The swing axis of a robot arm must turn 182 degrees each way and then be stopped hard. A dog on the arm moves this part, which passes the blow to one of two crushable dampers on the base. Heights count from a ledge on the base's neck, angles from the middle between the dampers.
- Neck: 442 mm across from 0 to 8, then 386 mm. The ledge is 7.5 mm wide.
- Dog: radius 196 to 220, 4 degrees to each side of its middle, height 9 to 26. At the end of travel its middle stands 2 degrees past zero.
- Turning screw heads: radius 234 to 252, from height 14 up. The gearbox's underside is at 26.
- Damper pads: 50 mm across, at height 13 and ±26.3 degrees, their axes tangent to radius 305. Each pushes back with 100 kN.
- Between the pads, everything beyond radius 280 is taken.
- Chips and coolant; 40 a year.

The part has to move, or the dampers' own width would cost travel. I make it a loose ring round the neck, with 0.4 mm of play on the radius and a nose inside for the dog. Half the dog (4), half the nose (6) and the 2 degrees of overrun let it swing 12 degrees each way before a lug meets its pad squarely.

The profile is flat, so it is laser-cut from 25 mm wear steel. Milling adds a 12 mm deep way for the screw heads and a relief that lets the nose pass over the guide.

Most of the ring is only 10.6 mm wide. The back between the lugs is widened to radius 270, because the damper's 100 kN acts well outside its middle and bends it. I estimate 750 MPa there, still to be tested, against the plate's yield near 1,200 MPa.

A 6.6 mm hole in each lug's tip holds the ring down for milling.

The part in OpenSCAD (millimetres):

```openscad
/* Stop slider. */

$fn = 360;
eps = 0.01;

CLEARANCE = 6.6; // M6
EDGE_BREAK = 0.5; // on the outer edges of top and underside; the rest are deburred by hand
OVERRUN = 2;
DOG_INNER = 196;
TOOTH_HALF = 4;
SLIDER_NOSE_HALF = 6;
SLIDER_TRAVEL = TOOTH_HALF + SLIDER_NOSE_HALF + OVERRUN;
DOG_FLOOR = 186;
SLIDER_GUIDE_R = 221;
SLIDER_LEDGE = 178;
SLIDER_THICK = 25;
SLIDER_PLAY = 0.4;
SLIDER_R = 232;
SLIDER_BACK_R = 270;
SLIDER_BACK_HALF = 56;
SLIDER_LUG_TIP = 36; // a lug bends the back with 750 MPa of its 1,200
HEAD_WAY = [SLIDER_R, 254, 12]; // in the slider, for the heads of the gearbox's screws, which turn above it: radii and depth
DAMPER = [50, 108, 10];
STOP_PAD = [50, 12, 10];
DAMPER_R = 305;
DAMPER_ANGLE = 17;
DAMPER_SEAT = -70;
BACK_FILLET = 6;
NOSE_FILLET = 1.2;

NOSE_RELIEF = DOG_FLOOR - SLIDER_LEDGE + 0.5; // the nose passes over the slider's guide
BORE_R = SLIDER_GUIDE_R + SLIDER_PLAY;
PAD = DAMPER[1] + STOP_PAD[1];
LUG_ANGLE = DAMPER_ANGLE + SLIDER_TRAVEL;

function polar(r, angle) = r * [cos(angle), sin(angle)];

// A point in the damper's frame, so far outside its axis and so far from its seat.
function on_damper(out, along) = [DAMPER_R + out, DAMPER_SEAT + along];

// A piece of a ring, so many degrees to both sides of +x.
module sector(inner, outer, half) {
    intersection() {
        difference() {
            circle(outer);
            circle(inner);
        }
        polygon([[0, 0], polar(2 * outer, -half), polar(2 * outer, half)]);
    }
}

// A convex plate of the slider's thickness, with its edges broken.
module plate() {
    hull() {
        linear_extrude(SLIDER_THICK) offset(delta = -EDGE_BREAK) children();
        translate([0, 0, EDGE_BREAK])
            linear_extrude(SLIDER_THICK - 2 * EDGE_BREAK) children();
    }
}

// Places children in the damper's frame, on both sides.
module at_lugs() {
    for (way = [0, 1])
        mirror([0, way, 0]) rotate(LUG_ANGLE) children();
}

// The lug meets its pad squarely.
module lug() {
    r = DAMPER[0] / 2;
    plate() polygon([
        on_damper(SLIDER_R - DAMPER_R - 8, PAD),
        on_damper(r, PAD),
        on_damper(r, PAD + SLIDER_LUG_TIP),
        polar(SLIDER_R - 2, SLIDER_BACK_HALF - LUG_ANGLE)
    ]);
}

// Fills the corner between the back and a lug's striking face.
module lug_fillet() {
    r = BACK_FILLET;
    face = DAMPER_SEAT + PAD;
    y = face - r;
    x = sqrt(pow(SLIDER_BACK_R + r, 2) - y * y);
    difference() {
        linear_extrude(SLIDER_THICK) polygon([
            [x, y],
            [x, face + 2],
            [x - 2 * r, face + 2],
            [x, y] * (SLIDER_BACK_R - 2) / (SLIDER_BACK_R + r)
        ]);
        translate([x, y, -eps])
            cylinder(r = r, h = SLIDER_THICK + 2 * eps);
        translate([x, y, -eps])
            cylinder(r1 = r + EDGE_BREAK + eps, r2 = r, h = EDGE_BREAK + eps);
        translate([x, y, SLIDER_THICK - EDGE_BREAK])
            cylinder(r1 = r, r2 = r + EDGE_BREAK + eps, h = EDGE_BREAK + eps);
    }
}

module head_way() {
    translate([0, 0, SLIDER_THICK - HEAD_WAY[2]])
        cylinder(r = HEAD_WAY[1], h = HEAD_WAY[2] + eps);
    translate([0, 0, SLIDER_THICK - EDGE_BREAK])
        cylinder(r1 = HEAD_WAY[1], r2 = HEAD_WAY[1] + EDGE_BREAK + eps, h = EDGE_BREAK + eps);
}

// The nose for the dog, rooted in the ring.
module nose() {
    r = NOSE_FILLET;
    x = sqrt(pow(BORE_R - r, 2) - r * r);
    translate([0, 0, NOSE_RELIEF])
        linear_extrude(SLIDER_THICK - NOSE_RELIEF) {
            sector(DOG_INNER, SLIDER_R - 2, SLIDER_NOSE_HALF);
            for (way = [0, 1])
                mirror([0, way]) rotate(SLIDER_NOSE_HALF)
                    difference() {
                        polygon([
                            [x, r],
                            [x, -1],
                            [BORE_R + 2, -1],
                            [x, r] * (BORE_R + 2) / (BORE_R - r)
                        ]);
                        translate([x, r]) circle(r);
                    }
        }
}

// In the lugs' tips; they hold it down while it is milled.
module slider_holes() {
    spot = on_damper(DAMPER[0] / 4, PAD + 0.75 * SLIDER_LUG_TIP);
    at_lugs()
        translate([spot[0], spot[1], -eps])
            cylinder(d = CLEARANCE, h = SLIDER_THICK + 2 * eps);
}

// A ring with a nose inside it for the dog. Its back carries two lugs.
module slider() {
    difference() {
        union() {
            difference() {
                union() {
                    plate() sector(SLIDER_GUIDE_R, SLIDER_BACK_R, SLIDER_BACK_HALF - 8);
                    at_lugs() {
                        lug();
                        lug_fillet();
                    }
                }
                head_way();
            }
            plate() circle(SLIDER_R);
        }
        translate([0, 0, -eps])
            cylinder(r = BORE_R, h = SLIDER_THICK + 2 * eps);
        slider_holes();
    }
    nose();
}

slider();
```
